The control housing of a benchtop oven has a hatch in its flat left side, through which mains wiring and pipe fittings are reached. We need a cover for it.

The hatch is 288 mm wide and 332 mm high, with 3 mm corners. Round it are four holes for 3.5 mm tapping screws, 314 mm apart across and 240 mm apart in height, centred on the hatch. The housing's side is 374 mm high in all, and its front and rear edges are 188 and 168 mm from the hatch's centre.

The parts inside give off about 12 W, and more heat comes through from the oven. Warm air leaves by 1900 mm² of openings high in the rear; fresh air has to come in here. Fingers must not reach live parts, and only a tool may open the cover. It must be earthed: a lead from the housing waits for it, with a receptacle for a 6.3 x 0.8 mm tab. It carries no load beyond handling. 400 a year.

Nothing loads this cover, so a flat plate is enough: 1 mm DC01, laser-cut and powder-coated to match the housing. At 332 x 344 mm it laps the hatch by 22 mm at the sides and 6 mm above and below, and its 4.2 mm screw holes are centred about 9 mm from the edge.

Air leaves high at the rear, so I let it in low, where it has to rise past everything warm on its way out. Nine slots of 60 x 4 mm, in three rows about 140 mm below centre, give 2100 mm², a little more than the outlet. At 4 mm they are too narrow for a finger.

Four screws mean that a tool is needed. The plate is too large and limp to tumble, so its edges are brushed while it lies flat, and the corners are rounded to 3 mm.

A bare plate would have nothing to take the earth lead, and its coating can insulate it from the housing, so a loose mains wire could make it live. Before coating, an M4 x 10 stud with a 9 mm flange is therefore welded to its inner face, 32 mm to the rear of the hatch's centre and 109 mm below it, and masked, flange and all; the 6.3 mm tab then goes on the stud under a toothed washer and a nut.

The part in CadQuery (millimetres):

```python
"""Service cover."""

import cadquery as cq

SKIN = 1
FILM = 0.25
DEPTH = 356
SCREW_LINE = 11
RECESS = 20
CLEAR_TAPPING = 4.2
HATCH_Y = (RECESS + DEPTH) / 2
COVER = (332, 344)
HATCH_SCREWS = [
    (x, y)
    for x in (HATCH_Y - RECESS - FILM - SCREW_LINE, HATCH_Y - DEPTH + SCREW_LINE)
    for y in (-120, 120)
]
EARTH_STUD = (-32, -109)  # to the rear of the hatch's centre and below it

# air inlet
inlet = (
    cq.Workplane("XY")
    .center(0, -140)
    .rarray(80, 10, 3, 3)
    .rect(60, 4)
    .extrude(SKIN)
    .edges("|Z")
    .fillet(1.5)
)

cover = (
    cq.Workplane("XY")
    .rect(*COVER)
    .extrude(SKIN)
    .edges("|Z")
    .fillet(3)
    .cut(inlet)
)

screw_holes = (
    cq.Workplane("XY")
    .pushPoints(HATCH_SCREWS)
    .circle(CLEAR_TAPPING / 2)
    .extrude(SKIN)
)

# M4 x 10 earth stud, welded to the inner face and masked before coating
stud_flange = (
    cq.Workplane("XY")
    .pushPoints([EARTH_STUD])
    .circle(9 / 2)
    .extrude(-0.8)
)

earth_stud = (
    cq.Workplane("XY")
    .pushPoints([EARTH_STUD])
    .circle(4 / 2)
    .extrude(-10)
    .union(stud_flange)
)

result = cover.cut(screw_holes).union(earth_stud)
```
